The metal core of a thumb screw. It clamps a nylon tongue, 4.2 mm thick with a 5.5 mm hole, onto an aluminium block with an M4 thread 6 mm deep. Datum: the upper face of the spring washer on the tongue; the washer is 9 mm outside, 4.3 mm inside and 0.5 mm thick when flat. An O-ring, 3.5 mm inside and 0.8 mm thick, sits under the washer and must keep it on the stud when the screw is out.

A nylon wing, 4.2 mm thick, is moulded over the upper end, from 1.1 to 9.9 mm above the datum at its middle. Fingers apply up to 1 N m through it, and it must neither turn nor pull off. Wet grass, no maintenance. We need 12,000 a year.

Small, round and wanted by the thousand, it suits cold heading from wire, with a rolled thread. Stainless 304 stands the wet without a coating.

A collar, 7 mm across and 1.1 mm high, presses the washer flat. The stud reaches 10 mm below it. After washer and tongue, 5.3 mm of M4 is left in the block, which is more than one diameter. The first 2 mm under the collar is a plain neck of about 3.5 mm, where the O-ring sits behind the thread.

Above the collar the wire is flattened to a spade, 6 x 2.2 mm and 7 mm high, which leaves 1 mm of nylon on each face. At 1 N m it presses on the wing with about 1,000 x 4 / (7 x 6²) = 16 MPa. A 2 mm cross hole lets the nylon run through, so the wing can't pull off.

The part in FreeCAD (millimetres):

```python
"""Knob stud."""

import FreeCAD as App
import Part
from FreeCAD import Vector

M4 = 4
M4_PITCH = 0.7
WING = [(4.4, 1.1), (11.5, 3.5), (12, 8.8), (5, 11.7), (0, 9.9)]
COLLAR_D, COLLAR_H = 7, WING[0][1]
SPADE_W, SPADE_T, SPADE_L, SPADE_HOLE = 6, 2.2, 7, 2  # the flat head turns with the wing, whose nylon runs through its hole
STUD_L, SHANK_L, SHANK_D = 10, 2, M4 - 0.65 * M4_PITCH

r, shank = M4 / 2, SHANK_D / 2
profile = [(0, -STUD_L), (r - 0.5, -STUD_L), (r, 0.5 - STUD_L), (r, -SHANK_L), (shank, -SHANK_L), (shank, 0), (COLLAR_D / 2, 0),
           (COLLAR_D / 2, COLLAR_H), (0, COLLAR_H), (0, -STUD_L)]
stud = Part.Face(Part.makePolygon([Vector(x, 0, z) for x, z in profile])).revolve(Vector(0, 0, 0), Vector(0, 0, 1), 360)
spade = Part.makeBox(SPADE_W, SPADE_T, SPADE_L, Vector(-SPADE_W / 2, -SPADE_T / 2, COLLAR_H))
hole = Part.makeCylinder(SPADE_HOLE / 2, SPADE_T, Vector(0, -SPADE_T / 2, COLLAR_H + SPADE_L / 2), Vector(0, 1, 0))

result = stud.fuse(spade).cut(hole).removeSplitter()
Part.show(result)
```
